A rover's bought balloon wheel has a plastic rim that can't take a key, so this part carries the torque from axle to rim, 24 N m at the peak and in both directions. Taking the floor of the rim's outer recess as datum, the rim offers a bore of 27 mm, 32 deep, and four M5 threads on a 50 mm circle, all in that recess, which is 70 mm across. The axle's last length is 15 mm in diameter with a 5 mm key, 28 long; it runs from a shoulder 31 mm inside that floor to its end 3.5 mm outside, where a screw and a 30 mm washer close the joint. The wheels run in sand and dew, and four of these parts are made each year.

Torque has to spread out before it reaches plastic. A flange 63 mm across and 4 mm thick does that: on the 50 mm circle, four M5 screws share 24 N m at 240 N each. Its hub, 26.9 mm across, fills the rim's bore and carries weight straight to the axle.

The piece is 35 mm long over all, 0.5 more than the axle's seat. The end washer therefore presses on the hub and clamps it against the shoulder, not on the axle's end.

The key decides the material. At 7.5 mm radius, 24 N m is 3,200 N, and on a flank 2 mm high and 23 mm long that makes 70 MPa, reversing whenever the rover does. I turn the disc from 7075 for that, and broach the keyway through. At least 3.3 mm of hub remains outside it.

The model, in build123d:

```python
"""Drive disc. z = 0 is the hub's inner end, at the axle's shoulder, and z runs outward: the floor of the rim's recess is at z = 31."""

from collections import namedtuple
from itertools import groupby
from math import cos, radians, sin
from build123d import *

Z = Vector(0, 0, 1)
PITCH = {3: 0.5, 4: 0.7, 5: 0.8, 6: 1, 8: 1.25, 12: 1, 16: 1.5}  # metric threads: coarse, but fine for M12 and M16
CLEAR = {3: 3.4, 4: 4.5, 5: 5.5, 6: 6.6, 8: 9}  # their clearance holes
KEYS = {4: (4, 2.5, 1.8), 5: (5, 3, 2.3), 6: (6, 3.5, 2.8), 8: (7, 4, 3.3)}  # DIN 6885 by width: height, depth in shaft, depth in hub
EDGE = 0.5  # chamfer on turned edges
SLIP = 0.03  # off a shaft that slides into its hub
END_GAP = 0.5  # a shaft ends this far inside its hub, so that the end screw clamps
Bore = namedtuple("Bore", "at along d depth thread sink ream", defaults=(0, 0, False))
Turning = namedtuple("Turning", "outside inside", defaults=((),))  # steps of (diameter, length) from z = 0
Keyseat = namedtuple("Keyseat", "shaft width length middle")
Reducer = namedtuple("Reducer", "centres reach crown side hub_side hub bore key flange worm")


def sind(angle):
    return sin(radians(angle))


def cosd(angle):
    return cos(radians(angle))


def polar(r, angle):
    return r * cosd(angle), r * sind(angle)


def circle_of(diameter, count, first=0):
    return [polar(diameter / 2, first + 360 * k / count) for k in range(count)]


def length_of(piece):
    return sum(length for _, length in piece.outside)


WHEEL_REDUCER = Reducer(30, 40, 57, 28, 31.5, 25, 14, 5, 55, 18)  # NMRV 030
RIM_FLOOR = 52
TRACK = 950
LEG_Y = 345
WHEEL_OUT = TRACK / 2 - LEG_Y
AXLE_D, DISC_D, DISC_THICK, DISC_HOLES = 20, 63, 4, circle_of(50, 4, 45)  # inside the rim
DISC_HUB, DISC_BORE, DISC_LENGTH = 27, 15, 35  # the drive disc's keyed hub takes the place of the rim's outer bush
DRIVE_DISC = Turning([(DISC_HUB - 0.1, DISC_LENGTH - DISC_THICK), (DISC_D, DISC_THICK)], [(DISC_BORE, DISC_LENGTH)])
DRIVE_DISC_HOLES = [Bore((x, y, DISC_LENGTH), -Z, CLEAR[5], DISC_THICK) for x, y in DISC_HOLES]
DISC_FACE = WHEEL_OUT + RIM_FLOOR + DISC_THICK
AXLE_SEAT = 2 * WHEEL_REDUCER.hub_side - END_GAP
AXLE = Turning([(WHEEL_REDUCER.bore - SLIP, AXLE_SEAT), (AXLE_D - 0.1, DISC_FACE - DISC_LENGTH - WHEEL_REDUCER.hub_side), (DISC_BORE - SLIP, DISC_LENGTH - END_GAP)])
WHEEL_KEY = Keyseat(DISC_BORE, 5, 28, length_of(AXLE) - 16.5)  # its flank bears 70 MPa at the peak of 24 N m
CUT = Mode.SUBTRACT
BASE = (Align.CENTER, Align.CENTER, Align.MIN)


def block(x, y, z, mode=Mode.ADD):
    """A box between two values on each axis."""
    with Locations((min(x), min(y), min(z))):
        Box(abs(x[1] - x[0]), abs(y[1] - y[0]), abs(z[1] - z[0]), align=Align.MIN, mode=mode)


def about(size):
    return -size / 2, size / 2


def drill(bores):
    """Drilled, tapped, reamed and countersunk holes."""
    for (d, depth, thread, sink, _), alike in groupby(bores, key=lambda b: b[2:]):
        core = d - PITCH[d] if thread else d
        mouths = [Plane(b.at, z_dir=b.along) for b in alike]
        with Locations(*mouths):
            Cylinder(core / 2, depth, align=BASE, mode=CUT)
            if thread:
                Cylinder(d / 2, thread, align=BASE, mode=CUT)
            if sink:
                Cone(sink / 2, 0, sink / 2, align=BASE, mode=CUT)
        with Locations(*(m.offset(depth) for m in mouths)):
            Cone(core / 2, 0, 0.3 * core, align=BASE, mode=CUT)


def stepped(steps, out=1):
    """The (radius, z) corners of a turned outside (out = 1) or bore (out = -1), with its edges chamfered."""
    points, z = [], 0
    for k, (d, length) in enumerate(steps):
        r = d / 2
        before, after = (not 0 <= j < len(steps) or out * (r - steps[j][0] / 2) > 2 * EDGE for j in (k - 1, k + 1))
        points += [(r - out * EDGE, z), (r, z + EDGE)] if before else [(r, z)]
        z += length
        points += [(r, z - EDGE), (r - out * EDGE, z)] if after else [(r, z)]
    return points


def half_section(points):
    with BuildSketch(Plane.XZ) as section:
        Polygon(*points, align=None)
    return section.sketch


def turn(piece, groove=None):
    inside = stepped(piece.inside, -1) if piece.inside else [(0, 0), (0, length_of(piece))]
    revolve(half_section(stepped(piece.outside) + inside[::-1]), Axis.Z)
    if groove:
        d, start, end = groove
        revolve(half_section([(d / 2, start), (d, start), (d, end), (d / 2, end)]), Axis.Z, mode=CUT)


def keyway(bore, width, z):
    block((0, bore / 2 + KEYS[width][2]), about(width), z, CUT)


piece = DRIVE_DISC
key = WHEEL_KEY.width
bores = DRIVE_DISC_HOLES

with BuildPart() as hub:
    turn(piece)
    keyway(piece.inside[0][0], key, (0, length_of(piece)))
    drill(bores)

result = hub.part
```
